- Joins two bearing blocks to the underside of a moving hexagonal frame. Datum: the middle of the frame side's outer edge; x runs inward, y along the side.
- Above: a 30 mm wide frame tube along the outer edge, on a side 348 mm long, and a 40 mm wide arm on y = 0 from x = 30 inward. Like tubes run on from the side's ends, turned 60°.
- Below: two blocks centred at y = ±96, each with a flat top 110 mm deep and 156 mm wide.
- Each block has M10 threads at x = 48 and 98, 55 mm either side of its centre, and 8 mm dowel holes at x = 73, 62 mm either side.
- Each block passes on up to 12.3 kN, acting 58 mm outside the edge and 58 mm below the blocks' top.
- Block positions set the machine's accuracy; the frame is welded.
- Indoors. 120 a year.

Two blocks side by side need 348 x 110 mm, so one plate of that size carries both and ties them together. It is laser-cut from 15 mm S235, which welds readily to the frame.

The load hangs outside the edge: 12.3 kN x 58 mm is 0.7 kN m per block, which tries to pull the inner bolts down. Plate and tube have to take that together.

A 44 x 70 mm window over each block makes it seat on a rim, clear of any bulge in the middle. It doesn't cure a bow along the plate: the block still touches the 51 mm strip between the window and the outer edge, and can rock there. After welding, and before the holes are made, the high spots of the underside must therefore be ground off until each block sits without rocking.

Welding would shift holes made beforehand. The eight 11 mm bolt holes and four reamed 8 mm dowel holes are therefore made in a jig after the frame is welded. The bolt heads stay 10 mm clear of the edge tube and about 6 mm clear of the slanting ones.

CAD program (CadQuery, mm):

```python
"""Top pad. Here x runs outward, opposite to the brief, so the pad lies at negative x; its underside is at z = 0."""

import cadquery as cq

BOTH = (1, -1)
CLEAR = {3: 3.4, 4: 4.5, 5: 5.5, 6: 6.6, 8: 9, 10: 11, 12: 13, 16: 17.5}  # ISO 273
LEAD_IN = 0.5
WINDOW_R = 10
TOP_S = 96
PAD_T = 15
FRAME_HALF = 174
TOP_PAD_W = 110
DOWEL_D = 8
PILLOW_BOLTS = [(x, s * 55) for x in (-48, -98) for s in BOTH]
PILLOW_DOWELS = [(-73, s * 62) for s in BOTH]
TOP_PAD_WINDOW = (44, 70)

windows = (
    cq.Workplane("XY")
    .pushPoints([(PILLOW_DOWELS[0][0], s * TOP_S) for s in BOTH])
    .rect(*TOP_PAD_WINDOW)
    .extrude(PAD_T)
    .edges("|Z")
    .fillet(WINDOW_R)
)

pad = (
    cq.Workplane("XY", origin=(-TOP_PAD_W, 0, 0))
    .box(TOP_PAD_W, 2 * FRAME_HALF, PAD_T, centered=(False, True, False))
    .edges("|Z")
    .fillet(2)
    .cut(windows)
)

# Bolt clearance holes and reamed dowel holes, from the underside
underside = cq.Plane(origin=(0, 0, 0), xDir=(1, 0, 0), normal=(0, 0, -1))
pad = (
    pad.copyWorkplane(cq.Workplane(underside))
    .pushPoints([(x, y + s * TOP_S) for s in BOTH for x, y in PILLOW_BOLTS])
    .hole(CLEAR[10])
    .copyWorkplane(cq.Workplane(underside))
    .pushPoints([(x, y + s * TOP_S) for s in BOTH for x, y in PILLOW_DOWELS])
    .cskHole(DOWEL_D, DOWEL_D + 2 * LEAD_IN, 90)
)

result = pad
```
